This piece holds lens, LED and circuit board in line inside a mains sensor, and blocks stray light. 30,000 a year, -25 to +55 °C.

Datum: mid-width, foot of the body's front, level with its flat sides (the middle bows 1.5 forward); y back, z up.

- Body bore: 26 wide, z 11.8 to 84.5, corners 2.5, narrowing 0.5° a side. Four ribs, 1.8 thick and inward to x ±9, end at y 6 with 1.6 studs at x ±10, z 15.5 and 80.8.
- Lens: plate 25.4 x 24.5 x 1.5, back at y 4.5, centred on z 37; its 20 mm curve bulges 4.1 rearward.
- LED: 5 mm, on the lens axis, flange front at y 31.5.
- Board: x 8 to 9.6, front edge at y 11, with 5 mm wide tabs reaching forward to y 6 at z 22.5 and 72, and a notch back to y 16 from z 30.5 to 43.5 that clears the tunnel.
- Window: straps 7 wide at z 59.5, inner faces near x ±11.7, eyes 3.6 high ending at y 14.4.

A second optical place above the lens stays closed. Lens and board are bonded to this piece in the jig that aims the beam.

Black polycarbonate, V0 because mains parts are close, moulded between two plates. One cone of the cavity forms both the light tunnel and the LED's seat, so the two share an axis by construction. The tunnel narrows from 20.4 mm at the lens to 5.2 at the LED.

The 1.5 mm plate fills the bore with about 0.2 mm a side and blanks the upper place. Its 1.9 mm holes take the studs for heat-staking. A skirt back to y 11 stiffens it and is notched for the ribs and straps.

Two ledges, 24.7 mm apart, locate the lens plate in height; sideways the jig sets it. Sockets 4 mm deep take the board's tabs, and a web from the LED's seat to the board's face keeps load off the LED's legs.

Two fingers, 1.2 mm thick, carry the barbs for the window. Flexing 0.4 mm over 7.7 mm strains them 1.5 x 1.2 x 0.4 / 7.7² = 1.2%, once, at assembly.

The part in CadQuery (millimetres):

```python
"""Optical carrier."""

from math import radians, tan
import cadquery as cq

WIDTH = 30
HALF = WIDTH / 2
WALL, THIN = 2, 1.5
DRAFT, CORE_DRAFT = 1, 0.5
SLOPE = tan(radians(DRAFT))
PLAY, SEAM, SLACK = 0.2, 0.1, 0.3  # SLACK where a board's thickness or two spacings add up
FAR = 120  # cutters end outside the body
FLOOR, CEILING, ROOM_R = 11.8, 84.5, 2.5
PANE_Y = 0.5
LATCH_X = 11.7
LATCH_Z = 59.5
LATCH_W = 7
BARB_Y, BARB_W, BARB_H, BARB_L, FINGER_T = 14.2, 3, 0.4, 2, 1.2  # the carrier's barbs catch in the eyes of the window's straps
STUD_X, STUD_Z = 10, 15.5
STUDS = [(x, z) for x in (-STUD_X, STUD_X) for z in (STUD_Z, FLOOR + CEILING - STUD_Z)]
STUD_D = 1.6
RIB_T, RIB_H = 1.8, 4  # each stud stands on a rib that seats the carrier
BEAM_Z, LENS_D, LENS_PLATE = 37, 20, (25.4, 24.5)
AIR_GAP = 0.5
LENS_Y = PANE_Y + WALL + AIR_GAP
CARRIER_Y = LENS_Y + THIN
CARRIER_BACK = CARRIER_Y + THIN
SKIRT_END, TUNNEL_END, LED_SEAT_L, LEDGE = 11, 31.5, 6, 1.2
LED_D = 5
BOARD_X = 8
BOARD_T = 1.6
TAB_L = 5
TAB_W = 5
FRONT_TABS = (22.5, 72)


def rearward(y, z=0, x=0):
    """A workplane across the body that faces the rear."""
    return cq.Workplane(cq.Plane((x, y, z), (-1, 0, 0), (0, 1, 0)))


def forward(y, z=0):
    """A workplane across the body that faces the front."""
    return cq.Workplane(cq.Plane((0, y, z), (1, 0, 0), (0, -1, 0)))


def bore_section(y, grow=0):
    """The housing's inner section as it starts, laid at y."""
    return (
        rearward(y, (FLOOR + CEILING) / 2)
        .rect(WIDTH - 2 * (WALL + ROOM_R), CEILING - FLOOR - 2 * ROOM_R)
        .offset2D(ROOM_R + grow)
        .val()
    )


def bore(y, grow, length, taper):
    """A drafted block with the housing's inner section."""
    end = bore_section(y + length, grow - length * tan(radians(taper)))
    return cq.Workplane(obj=cq.Solid.makeLoft([bore_section(y, grow), end]))


def drafted(plane, width, height, length, taper):
    """A rectangular block with drafted sides and sharp corners."""
    shrink = 2 * length * tan(radians(taper))
    return (
        plane.rect(width, height)
        .workplane(offset=length)
        .rect(width - shrink, height - shrink)
        .loft()
    )


def tunnel(wall):
    """The light's cone from the LED's seat to the lens, with a wall round it."""
    mouth_r, seat_r = LENS_D / 2 + PLAY + wall, (LED_D + PLAY) / 2 + wall
    return (
        cq.Workplane("XY", origin=(0, 0, BEAM_Z))
        .polyline([
            (0, CARRIER_Y),
            (mouth_r, CARRIER_Y),
            (seat_r + LED_SEAT_L * SLOPE, TUNNEL_END - LED_SEAT_L),
            (seat_r, TUNNEL_END),
            (0, TUNNEL_END),
        ])
        .close()
        .revolve(360, (0, 0, 0), (0, 1, 0))
    )


# Plate and skirt, notched for the housing's ribs and the window's latches
carrier = bore(CARRIER_Y, -PLAY, SKIRT_END - CARRIER_Y, CORE_DRAFT)
carrier = carrier.cut(bore(CARRIER_BACK, -PLAY - 1.3, SKIRT_END, -CORE_DRAFT))
for x, z in STUDS:
    carrier = carrier.cut(
        drafted(rearward(CARRIER_BACK, z, x), 2 * RIB_H, RIB_T + 3 * PLAY, SKIRT_END, -DRAFT)
    )
for x in (-HALF, HALF):
    carrier = carrier.cut(
        drafted(
            rearward(CARRIER_Y, LATCH_Z, x),
            2 * (HALF - LATCH_X + SLACK),
            LATCH_W + 3 * PLAY,
            SKIRT_END,
            -CORE_DRAFT,
        )
    )

# Barbed fingers for the latches
face, inner = LATCH_X - PLAY, LATCH_X - PLAY - FINGER_T
finger = (
    cq.Workplane("XY", origin=(0, 0, LATCH_Z))
    .polyline([
        (inner - SEAM, CARRIER_Y),
        (face - SEAM, CARRIER_Y),
        (face, BARB_Y - BARB_L),
        (LATCH_X + BARB_H, BARB_Y - 0.5),
        (LATCH_X + BARB_H, BARB_Y),
        (inner, BARB_Y),
    ])
    .close()
    .extrude(BARB_W / 2, both=True)
)
carrier = carrier.union(finger).union(finger.mirror("YZ"))

# Two ledges for the lens plate, one under the top edge, and the light tunnel
lens_ledges = (
    forward(CARRIER_Y, BEAM_Z)
    .rarray(1, LENS_PLATE[1] + PLAY + LEDGE, 1, 2)
    .rect(LENS_PLATE[0] - 1, LEDGE)
    .extrude(THIN - PLAY)
)
top_ledge = (
    forward(CARRIER_Y, CEILING - PLAY - LEDGE / 2)
    .rect(WIDTH - 2 * (WALL + ROOM_R), LEDGE)
    .extrude(THIN - PLAY)
)
carrier = carrier.union(lens_ledges).union(top_ledge).union(tunnel(THIN - SEAM))

# A web ties the LED's seat to the board, so that the LED's legs carry nothing
web = drafted(
    rearward(CARRIER_BACK, BEAM_Z), WIDTH, THIN + SEAM, TUNNEL_END - CARRIER_BACK, CORE_DRAFT
).intersect(cq.Workplane("XY").box(BOARD_X, FAR, FAR, centered=False))
carrier = carrier.union(web).cut(tunnel(0))

# Sockets for the board's tabs, holes for the studs
for z in FRONT_TABS:
    socket = drafted(
        rearward(CARRIER_BACK, z, BOARD_X + BOARD_T / 2 + 0.8),
        BOARD_T + 4.4,
        TAB_W + 2.8,
        TAB_L - 1,
        DRAFT,
    )
    slot = drafted(
        rearward(CARRIER_BACK, z, BOARD_X + BOARD_T / 2),
        BOARD_T + SLACK,
        TAB_W + SLACK + PLAY,
        TAB_L - 1,
        -CORE_DRAFT,
    )
    carrier = carrier.union(socket).cut(slot)
# The workplane's x runs against the body's, but the studs are symmetric
carrier = carrier.cut(
    rearward(CARRIER_Y).pushPoints(STUDS).circle((STUD_D + SLACK) / 2).extrude(THIN)
)

result = carrier
```
